A robot's carriage runs on two 5 m round rails, and this part carries one of them above the welded deck of the bed. The rail's aluminium foot is 90 mm wide and must lie 53 mm above the deck on 3 mm of poured resin; it is held by M8 screws in pairs 72 mm apart across the rail, the first pair 250 mm from the end and the others every 500 mm. Four bushes, within 720 mm of rail, press down with up to 15 kN together or pull up with 6 kN; a moving cable chain passes 79 mm behind the rail's centre line, and twelve are made a year.

With 3 mm of resin under the rail, the seat itself must be 50 mm high. I use 150 × 50 × 8 hollow section in S235, sawn to 5,000 mm and welded to the deck. It reaches 75 mm behind the rail's line, which leaves 4 mm to the chain. Its corners are drawn with a 10 mm radius, but on bought section with an 8 mm wall they can reach 24 mm. That still leaves 102 mm of the top flat for the 90 mm foot.

The 8 mm wall gives each M8 thread one diameter of engagement. Even if the two screws nearest to the bushes take the whole 6 kN pull, each bears only 3 kN.

The ten pairs of threads are drilled and tapped after welding, because the heat would move holes made earlier. The top isn't milled. The resin fills whatever the section and the welding leave uneven, and that saves a 5 m pass on a large machine.

The model, in build123d:

```python
"""Track seat. The deck's top is at z = -25, and the rail's centre line runs above y = 0."""

from collections import namedtuple
from build123d import *

SEAT_W, SEAT_H, SEAT_WALL, SEAT_R = 150, 50, 8, 10
TRACK_L = 5000
TRACK_SCREWS = 10
RAIL_PITCH = 500
RAIL_FIRST = 250
RAIL_HOLES = 72
METRIC = {3: (0.5, 3.4, 5.5, 2.5), 4: (0.7, 4.5, 7, 3), 5: (0.8, 5.5, 8.5, 4), 6: (1, 6.6, 10, 5), 8: (1.25, 9, 13, 6),
          10: (1.5, 11, 16, 8), 12: (1.75, 13.5, 18, 10), 16: (2, 17.5, 24, 14), 20: (2.5, 22, 30, 17)}
Drilling = namedtuple("Drilling", "place d depth tap tap_depth")


def lift(z):
    return Pos(0, 0, z)


def at(frame, places, z=0):
    return [frame * place * lift(z) for place in places]


def tapped(places, m, depth):
    """Blind threads, drilled three pitches deeper."""
    pitch = METRIC[m][0]
    return [Drilling(place, round(m - pitch + 0.01, 1), depth + 3 * pitch, m, depth) for place in places]


def tapped_through(places, m, wall):
    return tapped(places, m, wall + 2 * METRIC[m][0])


def revolved(points, place=Location()):
    face = Face(Wire.make_polygon([(r, 0, z) for r, z in points]))
    return Solid.revolve(face, 360, Axis.Z).moved(place)


def drill(holes):
    """Drilled and tapped holes, each with its drill's point."""
    tools = []
    for place, d, depth, tap, tap_depth in holes:
        mouth = [(tap / 2, 1), (tap / 2, -tap_depth), (d / 2, -tap_depth)] if tap else [(d / 2, 1)]
        tools.append(revolved([(0, 1), *mouth, (d / 2, -depth), (0, -depth - 0.3 * d)], place))
    if tools:
        add(tools, mode=Mode.SUBTRACT)


def box_tube(length, w, h, wall, r, holes=()):
    """Hollow section along x from 0, w along y and h along z."""
    with BuildPart() as piece:
        with BuildSketch(Plane.YZ):
            RectangleRounded(w, h, r)
            RectangleRounded(w - 2 * wall, h - 2 * wall, r - wall, mode=Mode.SUBTRACT)
        extrude(amount=length)
        drill(holes)
    return piece.part


SEAT_SECTION = (SEAT_W, SEAT_H, SEAT_WALL, SEAT_R)
TRACK_SEAT = (TRACK_L, *SEAT_SECTION)


def rail_screws(count, z):
    return [Pos(RAIL_FIRST + RAIL_PITCH * k, y * RAIL_HOLES / 2, z) for k in range(count) for y in (-1, 1)]


def seat_holes(count, start, length):
    """Under the rail's screws, from so far along it."""
    return tapped_through([place for place in at(Pos(-start, 0, 0), rail_screws(count, SEAT_H / 2)) if 0 < place.position.X < length], 8, SEAT_WALL)


TRACK_SEAT_HOLES = seat_holes(TRACK_SCREWS, 0, TRACK_L)

result = box_tube(*TRACK_SEAT, TRACK_SEAT_HOLES)
```
